One of three phases of a drone motor, joined in delta. Heights are from the mounting face; angles are from the lead exit.

- It magnetises teeth at 15°, 45°, 195° and 225°, the second and third opposite to the others.
- Each coated tooth is 3 mm wide, from height 12.7 to 28.3, with room for wire from radius 10.7 to 18.8. Neighbouring coils share the slots, 15° to each side.
- Seven pole pairs send 71 µWb through a tooth. The phase must give 1 V at 650 rpm, averaged as a six-step controller sees it.
- The motor draws 80 A for 10 s.
- The ends reach solder joints 20.4 from the axis, at height 6.35, offset sideways by +0.8 and -4.7.
- A 17.6 mm tube stands in the middle, the rotor's plate is at 32.5, and two more phases must pass.
- The base's four arms, at 45°, 135°, 225° and 315°, are 5.5 high. In each an M4 mounting screw, 15 from the axis, reaches up to height 8.
- Glass sleeving, 1.55 mm across, covers the run between the second and third coils and the end that is led round the tube.
- 10,000 a year.

Four teeth of eight turns give 4 × 8 × 71 µWb × 7 = 0.0159 V s. After 0.966 for the winding's spread and 0.955 for six-step drive, that is 651 rpm/V. Seven turns would give 744.

The wire is 1.1 mm copper, wound on the teeth as one length, so the only joints are at its two ends. Seven turns lie side by side at 1.15 mm pitch. The slot is too narrow for a full second layer at its inner end, so the eighth turn lies over the first layer at radius 16.4 to 17. The coil tops reach 31.7 mm, 0.8 mm under the rotor.

Between the second and third coils the wire runs round the tube at radius 10 and steps from height 8 to 9.7, so that it can start under one phase and end over the other. The start drops from its coil and runs straight out to the middle joint; the end is led round the tube at radius 11.55.

The model, in CadQuery:

```python
"""Winding A."""

from math import atan2, cos, degrees, radians, sin, sqrt, tan
import cadquery as cq

SHEET = 0.2
SHEETS = 75  # a 15 mm stack
STACK_Z = 13
STACK_TOP = STACK_Z + SHEETS * SHEET
TEETH = 12
TOOTH_STEP = 360 / TEETH
TOOTH_W = 2.6
WIRE_D = 1.1  # the copper; its class 220 enamel fills the rest of the pitch
WIRE_PITCH = 1.15
WIRE_STEP = 1.2  # from one layer to the next, where they cross
WIRE_CLIMB = 0.4  # further out where the wire climbs from the first layer to the second
WIRE_BEND, WIRE_SWEEP, SHARP_ANGLE = 1.5, 6, 35  # radii of sharp and of gentle corners
INNER_TURNS = 7
COIL_START = 11.25  # first turn, from the axis
OUTER_PLACES = (17, 16.4)
COIL_HALF = (TOOTH_W / 2 + 0.8, TOOTH_W / 2 + 0.8 + WIRE_STEP)  # first and second layer, from the tooth's middle
COIL_CROWN = 1.95  # first layer, beyond the stack's end
PHASE_TEETH = ((0, 1), (1, -1), (6, -1), (7, 1))  # tooth and hand; three such phases give AabBCcaABbcC
PHASES = 3
LINK_TRACKS = (12.2, 14.3)  # radii at which the two links of a phase pass the tails in their way
CROSSOVER_TRACK, CROSSOVER_SPANS = 10, 6  # close round the tube, inboard of the mounting screws
CROSSOVER_Z = (STACK_Z - 5, STACK_Z - 3.3)  # each crossover starts under one phase and ends over the other
CROSSOVER_SKEW = 5  # degrees; it slopes in from its coil and away from the tip of a mounting screw
START_TRACK = 9.95  # radius at which a phase's start is led to the exit
END_TRACK = 11.55  # the same for its end
TRACK_ANGLES = (96, 72, 48)  # corners on the way round the tube
RETURN_X = 11.4  # the end that lies over the middle joint turns back to here
TONGUE_TOP = 3.7
JOINT_X, JOINT_L = 14.2, 6.4
JOINT_LAP = 6  # the two wire ends lie on the lead's stripped core for this length
JOINT_REACH = (JOINT_L + JOINT_LAP) / 2  # of wires and core into the solder, each from its end
JOINT_WIRE_Y = 0.8
JOINT_WIRE_Z = 0.7
JOINT_SLEEVE_D = 3.9
JOINT_SLEEVE_X = 12.7
LEAD_Z = TONGUE_TOP + JOINT_SLEEVE_D / 2
TAIL_Z = LEAD_Z + JOINT_WIRE_Z  # the sleeved tails lie on the base's arms


def polar(radius, angle, z=0):
    return cq.Vector(radius * cos(radians(angle)), radius * sin(radians(angle)), z)


def turned(x, y, angle):
    return polar(x, angle) + polar(y, angle + 90)


def wire_level(layer):
    """Height of the wire under the stack: 0 and 1 the coils' layers, 1 the links too."""
    return STACK_Z - COIL_CROWN - layer * WIRE_STEP


def at_height(point, z):
    return cq.Vector(point.x, point.y, z)


def coil_legs(tooth, hand):
    """The place and layer of each straight run through the slots, in winding order: up one side, down the other."""
    places = [(COIL_START + leg // 2 * WIRE_PITCH, 0) for leg in range(2 * INNER_TURNS)]
    places += [(x, 1) for x in OUTER_PLACES]
    return [(turned(x, (1 if leg % 2 else -1) * hand * COIL_HALF[layer], (tooth + 0.5) * TOOTH_STEP), layer) for leg, (x, layer) in enumerate(places)]


def bearing_of(point):
    return degrees(atan2(point.y, point.x))


def phase_coils(phase):
    return [coil_legs(tooth + phase * TEETH // PHASES, hand) for tooth, hand in PHASE_TEETH]


def lead_out(leg, side, track, offset_y):
    """From a coil's tail round the tube to the solder joint on that side (-1, 0 or 1)."""
    y = side * JOINT_SLEEVE_D + offset_y
    end = cq.Vector(JOINT_X + JOINT_REACH, y, TAIL_Z)
    if side:
        round_tube = [polar(track, side * angle, TAIL_Z) for angle in TRACK_ANGLES]
        return [at_height(leg, TAIL_Z), *round_tube, cq.Vector(sqrt(track**2 - y**2), y, TAIL_Z), end]
    if leg.x < JOINT_SLEEVE_X:
        return [at_height(leg, wire_level(0)), cq.Vector(leg.x, y, TAIL_Z), end]
    return [at_height(leg, wire_level(1)), cq.Vector(RETURN_X, y, wire_level(1)), cq.Vector(RETURN_X, y, TAIL_Z), end]


def tails(phase):
    """The corners of a phase's start and of its end, each from coil to joint. Delta: each start meets another phase's end."""
    coils, start_side, end_side = phase_coils(phase), (0, 1, -1)[phase], (-1, 0, 1)[phase]
    return (lead_out(coils[0][0][0], start_side, START_TRACK, -(start_side or -1) * JOINT_WIRE_Y),
            lead_out(coils[-1][-1][0], end_side, END_TRACK, (end_side or -1) * JOINT_WIRE_Y))


def crossover(phase):
    """From the second coil in to the tube, half way round it, and out to the third coil."""
    coils, (low, high) = phase_coils(phase), CROSSOVER_Z
    start, end = coils[1][-1][0], coils[2][0][0]
    first = bearing_of(start) - CROSSOVER_SKEW
    step = (bearing_of(end) - first) % 360 / CROSSOVER_SPANS
    round_tube = [polar(CROSSOVER_TRACK, first + span * step, low if span < CROSSOVER_SPANS / 2 else high) for span in range(CROSSOVER_SPANS)]
    return [at_height(start, high), *round_tube, at_height(end, high)]


def bent_wire(corners):
    """Straight edges from corner to corner, with a tangent arc at each bend."""
    edges, start = [], corners[0]
    for a, b, c in zip(corners, corners[1:], corners[2:]):
        before, after = b - a, c - b
        angle = before.getAngle(after)
        radius = WIRE_BEND if degrees(angle) > SHARP_ANGLE else WIRE_SWEEP
        setback = radius * tan(angle / 2)
        arc_start = b - before.normalized() * setback
        arc_end = b + after.normalized() * setback
        edges.append(cq.Edge.makeLine(start, arc_start))
        edges.append(cq.Edge.makeTangentArc(arc_start, before, arc_end))
        start = arc_end
    return edges + [cq.Edge.makeLine(start, corners[-1])]


def winding_path(phase):
    """The middle line of one phase's wire, as lines and arcs in order: joint, four coils, joint."""
    coils, (start_tail, end_tail) = phase_coils(phase), tails(phase)
    starts, ends = [coil[0][0] for coil in coils], [coil[-1][0] for coil in coils]
    runs = [
        start_tail[::-1],
        [at_height(point, wire_level(1)) for point in (ends[0], ends[0].normalized() * LINK_TRACKS[0], starts[1])],
        crossover(phase),
        [at_height(point, wire_level(1)) for point in (ends[2], starts[2].normalized() * LINK_TRACKS[1], starts[3])],
    ]
    edges, corners = [], []
    for coil, run in zip(coils, runs):
        corners += run
        for leg, ((here, from_layer), (there, layer)) in enumerate(zip(coil, coil[1:])):
            # Along the slot, then half a circle over the stack's top or under its bottom
            radius, over_top = (there - here).Length / 2, leg % 2 == 0
            crown = STACK_TOP + STACK_Z - wire_level(layer) if over_top else wire_level(layer) - (layer - from_layer) * WIRE_CLIMB
            z = crown - radius if over_top else crown + radius
            edges += bent_wire([*corners, at_height(here, z)])
            edges.append(cq.Edge.makeThreePointArc(at_height(here, z), at_height((here + there) * 0.5, crown), at_height(there, z)))
            corners = [at_height(there, z)]
    edges += bent_wire(corners + end_tail)
    return cq.Wire.assembleEdges(edges)


phase = 0

path = winding_path(phase)
result = (
    cq.Workplane(cq.Plane(origin=path.positionAt(0), normal=path.tangentAt(0)))
    .circle(WIRE_D / 2)
    .sweep(path, transition="transformed")
)
```
